The front covers of a battery cabinet need a screw point on their left edge that stands in the opening, yet comes away with one tool so that a 30 kg module can be drawn straight out past it. Taking the edge and front face of the 2 mm thick post as datum, the cover lies in the plane of the front face and its M5 screw, tightened to 2.5 Nm, sits 10.5 mm into the opening; the post has a 4.5 mm hole 12.5 mm in from its edge. Some of the posts are channels with only 19 mm free behind the face and a notch in the edge 14.6 mm high. Each cabinet has 14 of these points, so 8,400 are made a year.

The piece fastens behind the post and must present its face at the front, so it is a small strip with a 2 mm step. It laps 18.8 mm behind the sheet, within the 19 mm available, then slopes forward at 25 degrees until its face is flush with the post. At 14 mm high it fits the notch with 0.3 mm above and below.

An M4 screw through the post's hole holds it, in a thread tapped straight into the tab. Two millimetres give nearly three turns, which is why I use S355 and not a soft sheet. The cover's M5 screw gets a clinched nut for a longer thread, and the strip runs 7 mm past it.

At 8,400 a year a progressive die pays: it pierces, taps and bends in one pass. The tabs are then tumbled, because hands pass close to them, and zinc plated.

The model, in OpenSCAD:

```openscad
// Cover tab. Tapped for one screw: it comes off to let the module behind it, and the bracket that bars the module, straight out.

$fn = 96;

FRAME_T = 2;
M4 = 4;
NUT_SEAT_M5 = 6.4;
TAB_LAP = 18.8;
TAB_RIVET = 12.5;
TAB_SCREW = 10.5;
TAB_W = 14;

h = TAB_W;
d = M4;
fixings = [0];

bend = 25;
miter = FRAME_T * tan(bend / 2);
eps = 0.01;

// Centres of the two bends
upper_bend = [-miter, 0];
lower_bend = [FRAME_T / tan(bend) + 2 * miter, 2 * FRAME_T];

function arc(centre, r, from, to, steps = 8) = [
    for (i = [0:steps])
        let (a = from + (to - from) * i / steps)
        centre + r * [cos(a), sin(a)]
];

// Section of the sheet
module section() {
    // Inner radius of one thickness, outer radius of two
    polygon(concat(
        [[-TAB_LAP, FRAME_T]],
        arc(upper_bend, FRAME_T, 90, 90 - bend),
        arc(lower_bend, 2 * FRAME_T, 270 - bend, 270),
        [[TAB_SCREW + 7, 0], [TAB_SCREW + 7, FRAME_T]],
        arc(lower_bend, FRAME_T, 270, 270 - bend),
        arc(upper_bend, 2 * FRAME_T, 90 - bend, 90),
        [[-TAB_LAP, 2 * FRAME_T]]
    ));
}

module hole(x, z, diameter) {
    translate([x, 0, z])
        rotate([90, 0, 0])
            cylinder(h = 4 * FRAME_T + 2 * eps, d = diameter, center = true);
}

module holes() {
    for (z = fixings)
        hole(-TAB_RIVET, z, d);
    hole(TAB_SCREW, 0, NUT_SEAT_M5);
}

difference() {
    linear_extrude(height = h, center = true)
        section();
    holes();
}
```
